- Holds the turning hose pipe on a pool cleaner's body, and carries a free-turning guide wheel. Owners undo it with wet hands.
- Datum: the body's end face, up positive.
- Body thread: outside, right-handed, trapezoidal, 68 x 4 mm, 1 mm deep, three turns from -14.5 to -2.5, tapering 1.5 degrees a side upward.
- A flange 65.2 mm across and 2.5 mm thick lies on the end face and must be clamped.
- The pipe is 40 mm. Its flange, 48 mm across, has its top at 14.5; a 2 mm washer lies on that. Both must turn freely.
- Wheel: bore 47 mm, hub 6.5 mm long, lower face at 38.
- A collar above the wheel has an inside thread of 46 x 3 mm, two turns from 48.2. Its lower face stands at 45 when it lands on the nut's end at 55.8.
- 60 N pull along the pipe; chlorine, sun.
- 50,000 a year.

One piece does three jobs: it clamps the flange, traps the pipe and is the wheel's journal. It is 75 mm long.

A shoulder at 2.5 mm clamps the flange. A second at 17 mm stops the washer and leaves 0.5 mm of end play. Outside, a journal of 46.5 mm gives the wheel 0.25 mm a side, between a shoulder and the collar.

The inside thread decides the material. With ridges 1 mm high on a bore of about 66 mm, the nut needs to swell only 3% to be stripped off its core. PP allows that, and the mould needs no unscrewing gear. The grade must be UV-stabilised, as plain PP turns brittle in the sun. Two slides form the journal and the outside thread.

The grip is 77 mm across with 20 flutes 1.6 mm deep, for wet hands. The thinnest wall, about 1.6 mm, lies under the collar's thread, above the shoulder that takes the 60 N.

The part in CadQuery (millimetres):

```python
"""Hand nut. Screws onto the body, clamps the flange on its end (LOCATOR) and traps the turning pipe (SWIVEL); its neck is the wheel's journal.

z = 0 is the nut's lower edge, 19 mm below the body's end face. Sizes in _AT are stations along the axis, on which that face is at 266."""

import math
import cadquery as cq

DRAFT = 1                   # on faces that a mould half leaves
FLAT_DRAFT = 0.7            # in the bore round the pipe
PLAY = 0.25                 # a side, on running fits
SNUG = 0.1                  # a side, on locating fits
END_PLAY = 0.5              # along an axis, where several pieces' tolerances add up
LEAD_IN = 0.6
BREAK = 0.3                 # lead-in on thin walls
SINK = 1                    # height of the clamping shoulder's inner edge, and how far the flutes' cutters run on past CONE_AT
BODY_END_AT = 266
THREAD_DEPTH, THREAD_PLAY, THREAD_TAPER, THREAD_ANGLE, THREAD_GAP = 1, 0.2, 1.5, 30, 0.03
NUT_THREAD, NUT_PITCH, NUT_TURNS, NUT_THREAD_AT = 68, 4, 3, 251.5
COLLAR_THREAD, COLLAR_PITCH, COLLAR_TURNS, COLLAR_THREAD_AT = 46, 3, 2, 314.2
LOCATOR_R = 32.6
LOCATOR_T = 2.5
PIPE_D = 40
SWIVEL_R, SWIVEL_T, WASHER_T = 24, 3, 2                     # flange and thrust washer
NUT_AT, GRIP_R, GRIP_END_AT, CONE_R, CONE_AT, NUT_NECK_R, NUT_NECK_AT = 247, 38.5, 266, 36, 269, 25, 288
FLUTES, FLUTE_R, FLUTE_DEPTH = 20, 7, 1.6
CLAMP_R, THRUST_AT, JOURNAL_D = 31, 283, 46.5
COLLAR_AT = 311
COLLAR_H = 13
COLLAR_WALL = 2.2
TIGHT = 0.04
WHEEL_AT = 304
CLAMP_AT = BODY_END_AT + LOCATOR_T
WASHER_AT = THRUST_AT - END_PLAY - WASHER_T
PIPE_AT = WASHER_AT - SWIVEL_T
COLLAR_DEEP = COLLAR_H - COLLAR_WALL
NUT_END_AT = COLLAR_AT + COLLAR_DEEP + TIGHT


def lean(length, angle=DRAFT):
    return length * math.tan(math.radians(angle))


def both_sides(corners):
    return [*corners, *((x, -y) for x, y in reversed(corners))]


def outline(points):
    """A closed polygon on XZ; it is the half section (radius, height) of a round piece."""
    return cq.Workplane("XZ").polyline(points).close()


def to_axis(profile):
    """The half section of all that lies inside a profile."""
    return outline([(0, profile[0][1]), *profile, (0, profile[-1][1])])


def crest_radius(major, along):
    """Of an outside thread, so far along from its start."""
    return major / 2 - lean(along, THREAD_TAPER)


def nut_crest(at):
    return crest_radius(NUT_THREAD, at - NUT_THREAD_AT)


def collar_crest(at):
    return crest_radius(COLLAR_THREAD, at - COLLAR_THREAD_AT)


def thread(major, pitch, turns, start, inside=False):
    """The ridge of a right-handed thread. An inside one lies under its mate, on the flank that bears."""
    middle, half = crest_radius(major, pitch * turns / 2) - THREAD_DEPTH / 2, pitch / 4 - SNUG
    z, out = (start - 2 * half - THREAD_GAP, -1) if inside else (start, 1)
    reach = THREAD_DEPTH / 2 + BREAK
    flank = [(middle + out * rise, half - lean(rise, THREAD_ANGLE)) for rise in (-reach - THREAD_PLAY, reach)]
    half_turn = outline(both_sides(flank)).sweep(cq.Wire.makeHelix(pitch, pitch / 2, middle), isFrenet=True)
    ridge = cq.Workplane()
    for k in range(2 * turns):
        ridge = ridge.union(half_turn.rotate((0, 0, 0), (0, 0, 1), 180 * k).translate((0, 0, z + k * pitch / 2)))
    depth = THREAD_DEPTH - THREAD_PLAY if inside else 0
    crest = [(crest_radius(major, along) - depth, start + along) for along in (-2 * pitch, (turns + 1) * pitch)]
    core = to_axis(crest).revolve(360, (0, 0, 0), (0, 1, 0))
    return ridge.cut(core) if inside else ridge.intersect(core)


def from_nut(profile):
    return [(r, at - NUT_AT) for r, at in profile]


SWIVEL_BORE = PIPE_D / 2 + PLAY + lean(NUT_END_AT - THRUST_AT, FLAT_DRAFT)
NUT_BORE = from_nut([(nut_crest(NUT_AT) + LEAD_IN, NUT_AT), *((nut_crest(at) + THREAD_PLAY, at) for at in (NUT_AT + LEAD_IN, BODY_END_AT)),
                     (LOCATOR_R + PLAY, CLAMP_AT - LOCATOR_T / 2), (LOCATOR_R + 2 * SNUG, CLAMP_AT), (CLAMP_R, CLAMP_AT), (CLAMP_R - SNUG, CLAMP_AT + SINK),
                     (SWIVEL_R + PLAY + SNUG / 2, PIPE_AT + SWIVEL_T / 2), (SWIVEL_R + PLAY, THRUST_AT), (SWIVEL_BORE + BREAK, THRUST_AT),
                     (SWIVEL_BORE, THRUST_AT + LEAD_IN), (PIPE_D / 2 + PLAY, NUT_END_AT)])

journal, flute_l = JOURNAL_D / 2, CONE_AT - NUT_AT + SINK
first, last = (collar_crest(at) - THREAD_DEPTH for at in (COLLAR_AT, NUT_END_AT - LEAD_IN))
outside = from_nut([(GRIP_R, NUT_AT), (GRIP_R - lean(GRIP_END_AT - NUT_AT), GRIP_END_AT), (CONE_R, CONE_AT), (NUT_NECK_R, NUT_NECK_AT),
                    (NUT_NECK_R - lean(WHEEL_AT - NUT_NECK_AT), WHEEL_AT), (journal, WHEEL_AT), (journal, COLLAR_AT - LEAD_IN),
                    (first, COLLAR_AT), (last, NUT_END_AT - LEAD_IN), (last - BREAK, NUT_END_AT)])

flute = cq.Solid.makeCone(FLUTE_R, FLUTE_R + lean(flute_l), flute_l)
flutes = (
    cq.Workplane("XY")
    .polarArray(GRIP_R - FLUTE_DEPTH + FLUTE_R, 180 / FLUTES, 360, FLUTES)
    .eachpoint(lambda loc: flute.moved(loc))
)
nut = (
    outline([*NUT_BORE[::-1], *outside])
    .revolve(360, (0, 0, 0), (0, 1, 0))
    .cut(flutes)
    .union(thread(NUT_THREAD, NUT_PITCH, NUT_TURNS, NUT_THREAD_AT - NUT_AT, inside=True))
    .union(thread(COLLAR_THREAD, COLLAR_PITCH, COLLAR_TURNS, COLLAR_THREAD_AT - NUT_AT))
)

result = nut
```
